- The rigid internal gear of a strain wave reducer, and its output face. Heights run forward from its seat on the bearing's inner ring.
- Inner ring: 68 mm pilot bore, 4 mm deep; M4 threads for sixteen bolts on a 77 mm circle, and M3 threads midway between bolts every 90 degrees, for four M3 × 12 screws that need 5 mm of thread.
- An O-ring, 69 mm bore and 1 mm cord, seals this joint.
- The robot's arm fits an 85 mm h6 pilot and lies flat on the front face; the sixteen bolts pass through from it.
- Mating gear, the flexspline: 160 teeth, module 0.4, 25 degree involute, profile shift −0.625, roots on 62.5 mm, tips on 64 mm, toothed from −3 to +10 mm. Its flanks taper by 0.4 degrees both ways from a crown 7.5 mm behind its front end, the mouth. An oval bearing with two lobes, seated on a cam, pushes it out and in, by 0.4 mm over the balls, which run at +5.3 mm. It opens like a cone, by 0.48 mm at the mouth and 0.26 mm at the teeth's rear end; the taper in front of the crown undoes this.
- Torque 63 N m rated, 255 N m momentary. Backlash at most 30 arc seconds.
- Greased teeth; make 10,000 a year.

Two lobes call for two more teeth than the mating gear, so this one has 162. Their tips lie on 63.6 mm and their roots on 65.2 mm. The gears then engage by almost 0.6 mm on the long axis and pass clear on the short one.

It is 42CrMo4, forged, tempered to 30 HRC and turned. The teeth are broached, so they run straight through all 13 mm. Their flanks are straight, at 23.5 degrees, close to the path that the other gear's teeth sweep. The play is 0.003 mm, about 20 arc seconds.

The body is 10 mm thick and ends level with the mating teeth. The other 3 mm of tooth lie in a 68 mm spigot, ground to the inner ring's bore, so centring costs no extra length. A chamfer at its rear end eases the teeth over the other gear's.

The M3 heads sink into counterbores 3.2 mm deep, under the arm's face. A groove 0.8 mm deep round the spigot squeezes the O-ring by a fifth.

The model, in CadQuery:

```python
"""Circular spline."""

from math import acos, cos, degrees, pi, radians, sin, tan
import cadquery as cq

SPLINE_D = 85  # size 25 output pilot, h6
SPLINE_PCD, SPLINE_BOLTS = 77, 16
M4_CLEAR = 4.5
M3_CLEAR = 3.4
SCREWS = 4  # the unit's own, midway between bolt holes
SCREW_HEAD_H = 3
BURR, EDGE, LEAD_IN = 0.15, 0.3, 0.5  # chamfers
PILOT_PLAY = 0.005  # of the ground spigot in the inner ring's bore, paired by size
MODULE = 0.4
FLEX_TEETH, SPLINE_TEETH = 160, 162
WAVE = MODULE  # the cam bends the flexspline out and in by this much, over the balls
PRESSURE_ANGLE = 25
TOOTH_W = 13
FLEX_ROOT_D, FLEX_TIP_D = 62.5, 64
FLEX_SHIFT = (FLEX_ROOT_D / MODULE - FLEX_TEETH) / 2 + 1.25
SPLINE_TIP_D, SPLINE_ROOT_D = 63.6, 65.2
GAP_FLANK = 23.5  # the circular spline's flank is the envelope of a flexspline tooth on its way in and out
ROOT_ROUND = 0.09  # height of the arc that rounds each root
BACKLASH = 0.003  # 20 arc seconds at the output, set by finishing each cam to its measured gears
CROWN_BACK, TAPER_ANGLE = 7.5, 0.4  # the crown's distance from the mouth
FLANGE_T = 3
REGISTER_H = 1
SPLINE_T = 10
COUNTERBORE_D, COUNTERBORE_DEPTH = 6.2, 3.2
SPIGOT_D, SPIGOT_L = 68, TOOTH_W - SPLINE_T
OUTER_H = 17.5
NECK_H = 2  # the inner ring stands this far out of the outer one
DIAPHRAGM_GAP = 1
INNER_RISE = REGISTER_H + DIAPHRAGM_GAP
INNER_H = OUTER_H + NECK_H - INNER_RISE
GROOVE_W = 1.5
GROOVE_DEPTH = 0.8
OUTER_RACE_W = 9
RACE_SUNK = 0.2
Z_FLANGE = SCREW_HEAD_H
Z_OUTER = Z_FLANGE + FLANGE_T
Z_INNER = Z_OUTER + INNER_RISE
Z_SPLINE = Z_INNER + INNER_H
Z_FRONT = Z_SPLINE + SPLINE_T
Z_BALLS = Z_FRONT - RACE_SUNK - OUTER_RACE_W / 2


def polar(r, angle):
    return r * cos(radians(angle)), r * sin(radians(angle))


def bolt_circle(pcd, count):
    """Holes for the host's bolts; the unit's own screws lie between them, on the X and Y axes."""
    return [polar(pcd / 2, (k + 0.5) * 360 / count) for k in range(count)]


def screw_circle(pcd):
    return [polar(pcd / 2, k * 360 / SCREWS) for k in range(SCREWS)]


def flank_relief(back):
    """How far the taper sets each of the flexspline's flanks in, so far back from its mouth."""
    return abs(back - CROWN_BACK) * tan(radians(TAPER_ANGLE))


def flex_half_tooth(r, back):
    """Half the angle, in degrees, of a flexspline tooth at the radius r, so far back from the mouth."""
    alpha, pitch = radians(PRESSURE_ANGLE), MODULE * FLEX_TEETH / 2
    there = acos(pitch * cos(alpha) / r)
    return degrees((pi / 2 + 2 * FLEX_SHIFT * tan(alpha)) / FLEX_TEETH + (tan(alpha) - alpha) - (tan(there) - there) - flank_relief(back) / pitch)


def spline_gaps():
    """Each gap of the circular spline as five points: tip, end of the flank, bottom of the round root, and back. A tooth stands on the X axis."""
    tip, root = SPLINE_TIP_D / 2, SPLINE_ROOT_D / 2
    middle = (tip + FLEX_TIP_D / 2 + WAVE) / 2  # of the engaged depth, where the gap is as wide as the tooth over the balls
    half = radians(flex_half_tooth(middle - WAVE, Z_FRONT - Z_BALLS)) * (middle - WAVE) + BACKLASH / 2
    mouth, floor = (degrees((half + (middle - r) * tan(radians(GAP_FLANK))) / r) for r in (tip, root - ROOT_ROUND))
    gap = ((tip, -mouth), (root - ROOT_ROUND, -floor), (root, 0), (root - ROOT_ROUND, floor), (tip, mouth))
    return [[polar(r, (k + 0.5) * 360 / SPLINE_TEETH + angle) for r, angle in gap] for k in range(SPLINE_TEETH)]


r, bore, spigot = SPLINE_D / 2, SPLINE_TIP_D / 2 - BURR, (SPIGOT_D - PILOT_PLAY) / 2
lead = SPLINE_TIP_D / 2 + LEAD_IN - bore  # eases the teeth over the flexspline's
gaps = spline_gaps()

spline = (
    cq.Workplane("XZ")
    .polyline([(bore, lead - SPIGOT_L), (bore + lead, -SPIGOT_L), (spigot - EDGE, -SPIGOT_L), (spigot, EDGE - SPIGOT_L),
               (spigot, GROOVE_DEPTH), (spigot + GROOVE_W, GROOVE_DEPTH), (spigot + GROOVE_W, 0), (r - EDGE, 0), (r, EDGE),
               (r, SPLINE_T - EDGE), (r - EDGE, SPLINE_T), (bore, SPLINE_T)])
    .close()
    .revolve(360, (0, 0, 0), (0, 1, 0))
    .faces(">Z").workplane(origin=(0, 0, SPLINE_T))
    .pushPoints(bolt_circle(SPLINE_PCD, SPLINE_BOLTS))
    .cskHole(M4_CLEAR, M4_CLEAR + 2 * BURR, 90)
    .pushPoints(screw_circle(SPLINE_PCD))
    .cboreHole(M3_CLEAR, COUNTERBORE_D, COUNTERBORE_DEPTH)
    .pushPoints(screw_circle(SPLINE_PCD))
    .cskHole(M3_CLEAR, COUNTERBORE_D + 2 * BURR, 90)
)

teeth = cq.Workplane("XY", origin=(0, 0, -SPIGOT_L)).moveTo(*gaps[0][1])
for gap, following in zip(gaps, [*gaps[1:], gaps[0]]):
    teeth = teeth.threePointArc(gap[2], gap[3])
    for point in (gap[4], *following[:2]):
        teeth = teeth.lineTo(*point)

result = spline.cut(teeth.close().extrude(TOOTH_W))
```
